One sliding bolt locks both leaves of a parcel compartment. Heights are from the axis of the crank that lifts it, in mm.
- Crank: a 3 mm hardened pin on a radius of 7. It stands 25 degrees below level when unlocked and 97 degrees round from level when locked. The bolt must stop it at 100 degrees, so that a push on the bolt can't turn it back.
- Guide and deck: a slot 32.6 by 6.6. The deck's top is at 14, and the unlocked bolt stays below it.
- A fixed lip at −11 ends its downward travel.
- Leaves: lower edges at 16, with steel strikers 1 behind the bolt, from 16.75 up. A leaf 3.5 ajar must be drawn in.
- Each leaf may be pulled with 100 N.
- 240 a year.

The pin's height changes by 7 × (sin 97° + sin 25°) = 9.9 mm, and that is the bolt's travel. A plate 32 by 6 mm runs in the guide with 0.3 mm to each side. It reaches from −10 to 13.5, so it rests 0.5 mm under the deck's top and rises 7.4 mm into the leaves.

It is cut from 6061-T6 by laser; ramp and slot are milled. The pull of two hands bends it by only about 5 MPa where it leaves the deck.

The cross slot is 3.2 mm wide for the 3 mm pin. Its inner end catches the pin at 100 degrees, past dead centre, so a push on the bolt presses the pin into solid metal.

On the strikers' side the leading edge is cut back 3 mm at 35 degrees. With the 1 mm of clearance, and the 0.3 mm of play taken up toward the strikers, that catches a leaf 1 − 0.3 + 3 = 3.7 mm ajar. A cut of 2.5 mm would catch 3.5 mm only while the bolt stands midway in its guide; with the same play it would catch 3.2 mm, and a leaf 3.5 mm ajar would block it. The ramp leaves 2.4 mm of full-thickness contact on the strikers; at 30 degrees it would leave only 1.5 mm.

CAD program (build123d, mm):

```python
"""Lock blade, drawn flat and unlocked: y is the height from the crank's axis, and z = 0 is the strikers' side."""

import math
from build123d import *

PIN_D = 3
BLADE_T = 6
BLADE_W = 32
BLADE_ENDS = (-10, 13.5)
RAMP_DEEP, RAMP_ANGLE = 3, 35  # the blade's leading edge draws in a leaf that stands up to 3.7 ajar, with the guide's play taken up toward the strikers
CRANK_R = 7
CRANK_START = -25
YOKE_W = 3.2
LOCK_STOP = 125
CUT = Mode.SUBTRACT


def polar(centre, radius, angle):
    return centre[0] + radius * math.cos(math.radians(angle)), centre[1] + radius * math.sin(math.radians(angle))


def rounded(points):
    """A polygon of (u, v) or (u, v, corner radius)."""
    with BuildSketch(mode=Mode.PRIVATE) as outline:
        turning = sum(a[0] * b[1] - a[1] * b[0] for a, b in zip(points, [*points[1:], points[0]]))
        Polygon(*[p[:2] for p in (points if turning > 0 else points[::-1])], align=None)
        for u, v, radius in (p for p in points if len(p) == 3 and p[2]):
            fillet(outline.vertices().sort_by_distance((u, v, 0))[0], radius)
    return outline.sketch


RAMP_START = BLADE_ENDS[1] - RAMP_DEEP / math.tan(math.radians(RAMP_ANGLE))
CRANK_PIN = polar((0, 0), CRANK_R, CRANK_START)
YOKE_ENDS = [(x, CRANK_PIN[1]) for x in (polar((0, 0), CRANK_R, CRANK_START + LOCK_STOP)[0] + (YOKE_W - PIN_D) / 2, CRANK_R + 0.5)]


def blade_blank():
    with BuildPart(mode=Mode.PRIVATE) as blank:
        extrude(rounded([(s * BLADE_W / 2, v, 1) for s, v in ((-1, BLADE_ENDS[0]), (1, BLADE_ENDS[0]), (1, BLADE_ENDS[1]), (-1, BLADE_ENDS[1]))]), BLADE_T)
    return blank.part


def yoke():
    with BuildSketch(mode=Mode.PRIVATE) as slot:
        SlotCenterPoint((Vector(YOKE_ENDS[0]) + YOKE_ENDS[1]) / 2, YOKE_ENDS[1], YOKE_W)
    return slot.sketch


with BuildPart() as blade:
    add(blade_blank())
    extrude(Plane.YZ * rounded([(RAMP_START, 0), (BLADE_ENDS[1], 0), (BLADE_ENDS[1], RAMP_DEEP)]), BLADE_W, both=True, mode=CUT)
    extrude(yoke(), BLADE_T, both=True, mode=CUT)

result = blade.part
```
